Two upright tubes join the upper and lower blocks of a fluorine plasma chamber. Design this tube; one design serves both places. Datum: its axis and mid-height.

- Gas bore: 26 mm.
- At each end a ceramic ring, 38 outside and 29.2 inside, bears on it at ±38.5 mm, with an O-ring of 2.62 mm cord round it. Beyond is a 2 mm gap to the block, then a recess 31 mm wide and 3 mm deep. Ring and seal must be shaded from the plasma, without metal contact to the block.
- Ferrite cores surround both ends from ±26.5 mm outward, on 5 mm cushions with a 52 mm bore.
- Cold plates on two sides, 72 mm apart, with ribs 46 mm high. M5 bolts cross from one to the other at ±32 mm, mid-height.
- The next leg's axis is 100 mm away.
- A thermostat with two M3 screws, 24 mm apart in height.
- Load 5 kN along the axis; heat up to 1.4 kW.
- 2,000 a year.

Cold plates can reach this tube only between the two cores, so it gets a thick collar there. The collar is 43 mm high, which is all that the cores and their cushions leave, and 80 × 72 mm in plan. Its two cooled faces have about 6,300 mm² between rounded corners and less the bolt holes, but the bore's wall within the collar has only 3,500 mm². Spreading from the one to the other, 1.4 kW costs about 40 K across the 23 mm of metal beside the bore. Nearly half of that heat lands in the stubs and must first run along them to the collar, so their ends, with the O-rings, get some 13 K hotter still.

I mill it from 6061-T6, which conducts well and takes hard anodising against fluorine. The cooled faces stay bare.

Round stubs of 52 mm diameter run 17 mm beyond the collar. Their flat ends carry ring and O-ring: 5 kN on the ring's 464 mm² is 11 MPa. A lip of 29 mm diameter goes on for 4 mm. It crosses the 2 mm gap and hides ring and seal, yet keeps 1 mm from the block all round.

The 5.5 mm bolt holes are drilled from both sides, 16 mm clear of the gas bore. The thermostat's threads are in one end of the collar, above and below a bolt hole.

CAD program (build123d, mm):

```python
"""Plasma leg. Earthed and cooled at its collar; each short stub ends at an insulating break, inside a core."""

from collections import namedtuple
from build123d import *

Thread = namedtuple("Thread", "d pitch core clear")
M3 = Thread(3, 0.5, 2.5, 3.4)
M5 = Thread(5, 0.8, 4.2, 5.5)
X, Y, Z = Vector(1, 0, 0), Vector(0, 1, 0), Vector(0, 0, 1)
DOWN = (Align.CENTER, Align.CENTER, Align.MAX)
SIDES = (-1, 1)


def facing(point, way, along=None):
    """A place whose z axis points along way."""
    return Plane(point, along or (Y if abs(way.X) > 0.99 else X), way).location


def grid(dx, dy):
    return [(i * dx / 2, j * dy / 2) for i in SIDES for j in SIDES]


def on(points, z, way=Z):
    return [facing((x, y, z), way) for x, y in points]


HEIGHT = 267
MID = HEIGHT / 2
T = 2
PLATE_T = 18
BLOCK_W = 72
BLOCK_H = 52
BLOCK_R = 3
NECK_H = 21
NECK_TOP = BLOCK_H + NECK_H
LEG_BORE = 26
GLAND = 2
LIP_D = 29
LIP_H = 4
BLOCK_Z = T + PLATE_T
LEG_HALF = MID - BLOCK_Z - NECK_TOP - GLAND
LEG_D, COLLAR_L, COLLAR_H, COLLAR_PITCH, LEAD_IN = 52, 80, 43, 64, 0.4
SMALL_TAP_DEPTH = 7.5
THERMOSTAT_EARS = [(-12, 0), (12, 0)]


def bore(places, d, depth):
    with Locations(*places):
        Cylinder(d / 2, depth, align=DOWN, mode=Mode.SUBTRACT)


def drilled_depth(thread, depth):
    return depth + 3 * thread.pitch


def tap(places, thread, depth, through=None):
    bore(places, thread.core, through or drilled_depth(thread, depth))
    bore(places, thread.d, depth)


def slab(size, radius, low, high):
    with BuildPart() as part:
        with BuildSketch(Plane.XY.offset(low)):
            RectangleRounded(*size, radius)
        extrude(amount=high - low)
    return part.part


COLLAR_HOLES = [facing((x, y, 0), Y * y / abs(y)) for x, y in grid(COLLAR_PITCH, BLOCK_W)]
COLLAR_END = facing((-COLLAR_L / 2, 0, 0), -X, Z)

with BuildPart() as leg:
    add(slab((COLLAR_L, BLOCK_W), BLOCK_R, -COLLAR_H / 2, COLLAR_H / 2))
    Cylinder(LEG_D / 2, 2 * LEG_HALF)
    Cylinder(LIP_D / 2, 2 * (LEG_HALF + LIP_H))  # the lips shade rings and seals from the plasma
    Hole(LEG_BORE / 2)
    rims = leg.edges().group_by(Axis.Z)
    chamfer(rims[0] + rims[-1], LEAD_IN)
    bore(COLLAR_HOLES, M5.clear, BLOCK_W / 2)
    tap(COLLAR_END * on(THERMOSTAT_EARS, 0), M3, SMALL_TAP_DEPTH)

result = leg.part
```
